- Holds an ionizer's control box above a sloping stainless cover in a clean room.
- Datum: the box's lower front left corner; x right, y back, z up.
- Box: 100 wide, 150 deep, 163 high, 1.9 kg. A flange on its right, x = 100 to 122, takes M4 screws from above at x = 111, y = 30 and 110.
- Cover: flat at z = -25 from y = 70 back to 167. Forward of that it slopes down to z = -62 at y = 0. The bracket stands on its flat part.
- Fingers press the box's front keys with up to 30 N, as high as z = 102.
- No access below for nuts; wiped with alcohol.
- 48 a year.

The box overhangs the slope, so it needs a shelf that stands on the flat part behind. One strip of stainless steel 304, 2 mm thick and 122 mm wide, does it with three parallel folds: a 16 mm foot at the rear, a short riser, a level shelf and a front apron. It matches the cover for welding, and the width also carries the box's side flange.

The worst load is a push on the top key: 30 N × 127 mm above the foot = 3.8 N m. The strip's modulus is 122 × 2² / 6 = 81 mm³, so the stress is 47 MPa. The box's weight works against it.

Two tapped M4 holes in the shelf find almost three turns, so no nuts are needed. The apron hangs 50 mm down, stiffens the front edge and hides the space under the box. It stops about 10 mm above the slope, which leaves room to wipe.

The part in CadQuery (millimetres):

```python
"""Ionizer bracket."""

import cadquery as cq

SHEET = 2
TRACK_TOP = -64
IONIZER_SIZE = (100, 150, 163)
IONIZER_Z = -39
# Button screw M4x8
SCREW_D, SCREW_LENGTH = 4, 8
IONIZER_SCREWS = [(IONIZER_SIZE[0] + 11, y) for y in (30, 110)]
SCREW_HEAD_Z = 1.5


def bends(body, *places):
    """The edges along x that pass through these (y, z) places."""
    return body.edges("|X").filter(lambda e: (round(e.Center().y, 3), round(e.Center().z, 3)) in places)


def make_ionizer_bracket():
    w, depth, _ = IONIZER_SIZE
    t = SHEET
    foot = TRACK_TOP + SHEET - IONIZER_Z
    wall = depth - 16

    # The section of the folded sheet, in (y, z)
    bracket = (
        cq.Workplane("YZ")
        .polyline([
            (depth, foot), (wall, foot), (wall, 0), (2, 0), (2, -50),
            (2 + t, -50), (2 + t, -t), (wall - t, -t), (wall - t, foot - t), (depth, foot - t),
        ])
        .close()
        .extrude(w + 22)
    )

    # The inside radius of each bend is the sheet's thickness
    bracket = bends(bracket, (wall, foot), (wall - t, -t), (2 + t, -t)).fillet(t)
    bracket = bends(bracket, (wall - t, foot - t), (wall, 0), (2, 0)).fillet(2 * t)

    holes = (
        cq.Workplane("XY", origin=(0, 0, SCREW_HEAD_Z))
        .pushPoints(IONIZER_SCREWS)
        .circle(SCREW_D / 2)
        .extrude(-(SCREW_LENGTH + SCREW_D / 2))
    )
    return bracket.cut(holes)


result = make_ionizer_bracket()
```
